Each wing of our toy duck hangs on one pin and would swing down onto the wheel. Please design the piece that holds both wings at a 3.5° droop, stopping them both ways.

Take the midpoint between the pins as datum. The pins run fore and aft at x = ±14, with a 4.1 mm core and narrow lands 4.22 mm across. Each wing has a 4.2 mm hole through a 3 mm strip, 28 mm out from its pin along the drooping line. The piece sits against the back of those strips, and a collar on each pin closes 6 mm behind them. The tyres start at x = ±43.8, and their tops are 9.5 mm below the pins.

A child may lift the 300 g duck by a wingtip, which puts 336 N·mm about a pin, or 12 N at the wing's hole. It's pushed together by hand. We need 50,000 a year from a two-half mould.

One bar across both pins can hold both wings, because each pin stops it turning about the other. Its arms droop by 3.5° and end in a peg, 2.9 mm long, for each wing's hole.

I mould it in ABS as a channel 8 mm high and 6 mm deep, open at the back, with 1.5 mm walls. The depth fills the space up to the pins' collars. Its second moment is about (6 × 8³ − 4.5 × 5³)/12 = 209 mm⁴, so lifting by a wingtip gives 336 × 4 / 209, about 6 MPa.

Bosses carry the two 4.2 mm pin holes through the full depth, with a 0.3 mm lead-in at the open side. The pegs are hollow, with a 2 mm core, to avoid a thick lump on the web. Everything draws front to back, so two mould halves are enough.

The model, in CadQuery:

```python
"""Wing yoke. A channel on both wing pins, open at z = 0; a peg in each wing's last inner hole keeps the wing off tyre and foot."""

import cadquery as cq
from math import asin, cos, radians, sin, tan

PITCH = 7
HOLE = 4.2
THICK = 6
RIM = 1.5
RING = 7.2
PEG_PLAY = 0.1  # a peg's core clears its hole
PEG = HOLE - PEG_PLAY
PEG_FLATS = 3.4
PEG_GRIP = 0.02  # interference over a peg's four lands, to which each mould is tuned: about 10 N in and out
LAND = (0.4, 1.2, 0.6)  # wide, long, its ramp
PEG_LENGTH = 2.9
PEG_RAMP = 0.8
PEG_CORE = 2
LEAD_IN = 0.3
DRAFT = 1
DROOP = 3.5
YOKE_REACH = 4 * PITCH  # from the wing pin to the peg that sets the wing's droop
YOKE_WIDTH = 8
OUTER_COLUMN = 2 * PITCH  # of the chest: takes the eyes and the wing pins


def lean(height, angle=DRAFT):
    return height * tan(radians(angle))


def turned(profile):
    """A solid of revolution about z, from its (radius, z) profile."""
    return cq.Workplane("XZ").polyline(profile).close().revolve(360, (0, 0, 0), (0, 1, 0))


def peg_core(length):
    """A shank along +z that clears the hole, with a ramp at its tip."""
    r = PEG / 2
    return turned([(0, 0), (r, 0), (r, length - PEG_RAMP), (r - LEAD_IN, length), (0, length)])


def peg_lands(length):
    """Four narrow lands along +z, which alone touch the hole; they end in a ramp."""
    crest, (wide, _, ramp) = (HOLE + PEG_GRIP) / 2, LAND
    across = 2 * crest * cos(asin(PEG_FLATS / 2 / crest) - wide / crest)
    lands = turned([(0, 0), (crest, 0), (crest, length), (crest - PEG_PLAY, length + ramp), (0, length + ramp)])
    return lands.intersect(cq.Workplane().rect(PEG_FLATS, across).extrude(length + ramp))


def face_peg():
    """A hollow peg along +z from a face at the origin."""
    bore = cq.Workplane().circle(PEG_CORE / 2).extrude(PEG_LENGTH)
    return peg_core(PEG_LENGTH).union(peg_lands(LAND[1])).cut(bore)


def post(across, tip, root, draft=DRAFT):
    """A round boss or core pin with that diameter at its tip, drafted toward its root."""
    r = across / 2
    return turned([(0, tip), (r, tip), (r + lean(abs(root - tip), draft), root), (0, root)])


def on_yoke_arm(side, along, across):
    """A point of the yoke's drooping arm, from its wing pin; across is positive upward."""
    c, s = cos(radians(DROOP)), sin(radians(DROOP))
    return side * (OUTER_COLUMN + along * c + across * s), across * c - along * s


def yoke_body(inset=0):
    """The yoke's drafted outside, or with an inset the room in its back."""
    body = cq.Workplane("XY")
    for z in (0, THICK - inset):
        half = YOKE_WIDTH / 2 - inset - lean(z)
        mitre, end = half * tan(radians(DROOP / 2)), YOKE_REACH + half
        arm = [(mitre, -half), (end, -half), (end, half), (-mitre, half)]
        outline = [on_yoke_arm(1, *corner) for corner in arm] + [on_yoke_arm(-1, *corner) for corner in arm[::-1]]
        body = body.workplane(offset=z).polyline(outline).close()
    return body.loft(ruled=True)


ring = post(RING, 0, THICK - RIM)
pin_hole = turned([(0, 0), (HOLE / 2 + LEAD_IN, 0), (HOLE / 2, LEAD_IN), (HOLE / 2, THICK), (0, THICK)])
peg = face_peg()

yoke = yoke_body().cut(yoke_body(RIM))
for side in (-1, 1):
    pin = (side * OUTER_COLUMN, 0, 0)
    yoke = yoke.union(ring.translate(pin)).cut(pin_hole.translate(pin))
    yoke = yoke.union(peg.translate((*on_yoke_arm(side, YOKE_REACH, 0), THICK)))

result = yoke
```
